- Holds an encoder's lamp over its disc and spaces its circuit board off a motor's rear bracket.
- Datum: the bracket's flat face, on the shaft axis; depths run away from the bracket.
- Bracket: 20 mm hole on the axis, with an 11 mm shaft turning in it.
- Board: seats at 9.3 mm. Four M2.5 screws on a 48 mm circle, on the diagonals, pass through to the bracket. Two 3 mm dowels at (±21, 10) locate the board. Its two sockets, just inside its -Y and +X edges, reach up to 5.05 mm.
- Disc, turning: 33 mm across, nearest face at 7 mm; its 22 mm hub reaches up to 5.5 mm.
- Lamp: 4.7 mm can, 3.5 mm long below a 5.4 mm rim, aimed at (0, 14.5). Its leads pass round the base 26 to 29 mm from the axis, on the +X side, down to the board.
- Room: 65 mm across. About 80 °C.
- 10,000 a year.

The board's height comes straight from this piece, so each post runs unbroken from bracket to board: 6 mm across and 9.3 mm tall, with the screw down its middle. Glass-filled PBT keeps its shape at 80 °C and moulds in one shot, parted at the plate's underside.

A 2 mm plate joins the posts, 2.5 to 4.5 mm off the bracket. That leaves 1 mm to the turning hub and 0.55 mm to the board's sockets on one side, and room for the lamp's rim and leads on the other. The lamp drops into a 4.8 mm hole, where glue holds it, and ends 1 mm short of the disc.

A collar enters the bracket's hole by 2 mm, with 0.1 to 0.2 mm of play, and centres the lamp well enough. The board needs better, so its dowels pass through 3.2 mm clearance holes here. The plate is 58 mm across with flats at 24 mm from the axis, and the lamp's leads go down past one of them.

The model, in FreeCAD:

```python
"""Encoder base. Holds the lamp over the disc, and the board on its posts. The plate's underside is z = 0, 4.5 from the bracket's face, and Z points to the bracket.
The constants in _Z are heights in the motor, where the bracket's face is at 19.5."""

import math
import FreeCAD as App
import Part
from FreeCAD import Vector

REAR_Z = 19.5
DRAFT = 1
LEAD_IN = 0.4
PUNCHED_SLIP = 0.1
FINE_CLEAR = {3: 3.2, 4: 4.3}
REAR_HOLE_D = 20
DISC_Z = 11.5
TRACK_R = 14.5
SENSOR_H, READ_GAP = 0.9, 0.4
BOARD_D = 58
BOARD_FLAT = 48
POST_CIRCLE, POST_D, BOARD_SCREW_HOLE = 48, 6, 2.7
BOARD_DOWELS = [(-21, 10), (21, 10)]
BOARD_DOWEL_D = 3
BASE_Z, BASE_T, COLLAR_H, COLLAR_WALL = 15, 2, 6.5, 1.5
LAMP_D = 4.7
BOARD_TOP = DISC_Z - READ_GAP - SENSOR_H


def slope(degrees):
    return math.tan(math.radians(degrees))


def polar(radius, degrees):
    return (radius * math.cos(math.radians(degrees)), radius * math.sin(math.radians(degrees)))


def quartered(x, y):
    """A point and its three copies, a quarter turn apart."""
    return [(x, y), (-y, x), (-x, -y), (y, -x)]


POSTS = quartered(*polar(POST_CIRCLE / 2, 45))


def encoder_plate(thickness):
    disc = Part.makeCylinder(BOARD_D / 2, thickness)
    square = Part.makeBox(BOARD_FLAT, BOARD_FLAT, thickness, Vector(-BOARD_FLAT / 2, -BOARD_FLAT / 2, 0))
    return disc.common(square)


collar, lean = REAR_HOLE_D / 2 - PUNCHED_SLIP, COLLAR_H * slope(DRAFT)

posts = []
for start, end in ((0, BOARD_TOP - BASE_Z), (BASE_T, REAR_Z - BASE_Z)):
    height = abs(end - start)
    for x, y in POSTS:
        posts.append(Part.makeCone(POST_D / 2, POST_D / 2 - height * slope(DRAFT), height,
                                   Vector(x, y, start), Vector(0, 0, end - start)))

ring = Part.makeCone(collar + lean, collar, COLLAR_H)
ring = ring.makeChamfer(LEAD_IN, [e for e in ring.Edges if e.CenterOfMass.z > COLLAR_H - 0.01])

base = encoder_plate(BASE_T).multiFuse(posts + [ring]).removeSplitter()

holes = [Part.makeCone(collar - COLLAR_WALL + lean, collar - COLLAR_WALL, COLLAR_H)]
for x, y in POSTS:
    holes.append(Part.makeCone(BOARD_SCREW_HOLE / 2 + (REAR_Z - BOARD_TOP) * slope(DRAFT), BOARD_SCREW_HOLE / 2,
                               REAR_Z - BOARD_TOP, Vector(x, y, BOARD_TOP - BASE_Z)))
holes.append(Part.makeCylinder((LAMP_D + PUNCHED_SLIP) / 2, BASE_T, Vector(0, TRACK_R, 0)))
for x, y in BOARD_DOWELS:
    holes.append(Part.makeCylinder(FINE_CLEAR[BOARD_DOWEL_D] / 2, BASE_T, Vector(x, y, 0)))

result = base.cut(holes).removeSplitter()
Part.show(result)
```
